- Job: spans the base of a tabletop stand, carries one of its two posts and holds one end of a supply box.
- Datum: the middle of its length, on its centre line.
- Side rails: 30 mm high, with facing sides at ±200 mm. Each brings an M8 screw on the centre line that reaches 17.9 mm past its face.
- Post: 30 x 30 mm, standing on top at 0, with an M8 thread up its centre. The screw can only be tightened from below.
- Supply box: rests on top, with an M4 nut in its floor 94 mm to one side of the datum. Nothing may stick out below, where the table is.
- Load: 50 N down from the post and 12 N m that tips it along the rail.
- Indoor use; 50 a year. Fitters should not have to watch which end is which.

The side rails and the post are 30 mm sections, so I saw this rail from stock 30 x 30 slotted profile in 6063-T6, 400 mm long, and anodise it. No tool is needed for 50 a year.

The slots face up and down. The post's screw head lies under the lips of the upper slot, and a 6 mm hole through the middle lets a key reach it from below. Against 12 N m the post's foot has a 15 mm lever, so the screw sees about 800 N, little for an M8.

Both ends are tapped M8, 22 mm deep in the profile's own core, which leaves 4 mm beyond the screws.

For the box there is a 4.5 mm hole at +94 and another at −94 mm, so the rail fits either way round. The M4 head disappears into the lower slot.

The model, in build123d:

```python
"""Cross rail."""

import functools
from build123d import *

HIGH = (Align.CENTER, Align.CENTER, Align.MAX)
SIDES = (-1, 1)
TAP_DRILL = {3: 2.5, 4: 3.3, 5: 4.2, 6: 5, 8: 6.8, 20: 18.5}
CLEARANCE = {3: 3.4, 4: 4.5, 5: 5.5, 6: 6.6}
PROFILE = 30
PROFILE_CORNER = 2
SLOT_MOUTH, SLOT_LIP, SLOT_WIDE, SLOT_KNEE, SLOT_DEEP, SLOT_FLOOR = 8.2, 2.1, 16.6, 4.6, 9, 8  # slot 8 of the 30 series
SLOT_ROUND = 0.5
CORNER_VOID, CORNER_VOID_AT = 3.6, 11.6
CROSS_RAIL_L = 400
END_THREAD = 22  # M8 in the profile's core
KEY_HOLE = 6  # lets a hexagon key reach a screw head inside a slot
BOX_AT = (94, 7, PROFILE)


def slot_outline(opened=True):
    """A T-slot under a face that lies on y = 0; a closed one is a void behind the skin."""
    half = [(SLOT_WIDE / 2, -SLOT_LIP), (SLOT_WIDE / 2, -SLOT_KNEE), (SLOT_FLOOR / 2, -SLOT_DEEP)]
    if opened:
        half = [(SLOT_MOUTH / 2, 1), (SLOT_MOUTH / 2, -SLOT_LIP), *half]
    with BuildSketch() as slot:
        Polygon(*[(-x, y) for x, y in half], *half[::-1], align=None)
        fillet(slot.vertices().filter_by(lambda v: v.Y < 0), SLOT_ROUND)
    return slot.sketch


@functools.cache
def rail_section():
    """30 x 30 with two opposite slots, which open toward +y and -y."""
    with BuildSketch() as section:
        RectangleRounded(PROFILE, PROFILE, PROFILE_CORNER)
        for turn in range(0, 360, 90):
            add(Rot(0, 0, turn) * Pos(0, PROFILE / 2) * slot_outline(turn % 180 == 0), mode=Mode.SUBTRACT)
        with GridLocations(2 * CORNER_VOID_AT, 2 * CORNER_VOID_AT, 2, 2):
            Circle(CORNER_VOID / 2, mode=Mode.SUBTRACT)
        Circle(TAP_DRILL[8] / 2, mode=Mode.SUBTRACT)
    return section.sketch


def rail(length, key_holes=(), tapped_ends=False):
    with BuildPart() as bar:
        extrude(rail_section(), amount=length / 2, both=True)
        for z in key_holes:
            with Locations(Plane((0, 0, z), z_dir=(0, 1, 0))):
                Hole(KEY_HOLE / 2)
        if tapped_ends:
            with Locations(*[Plane((0, 0, s * length / 2), z_dir=(0, 0, s)) for s in SIDES]):
                Cylinder(8 / 2, END_THREAD, align=HIGH, mode=Mode.SUBTRACT)
    return bar.part


with BuildPart() as bar:
    add(rail(CROSS_RAIL_L, key_holes=(0,), tapped_ends=True))
    with Locations(*[Plane((0, 0, s * BOX_AT[0]), z_dir=(0, 1, 0)) for s in SIDES]):
        Hole(CLEARANCE[4] / 2)  # for the supply box, whichever way the rail lies

result = bar.part
```
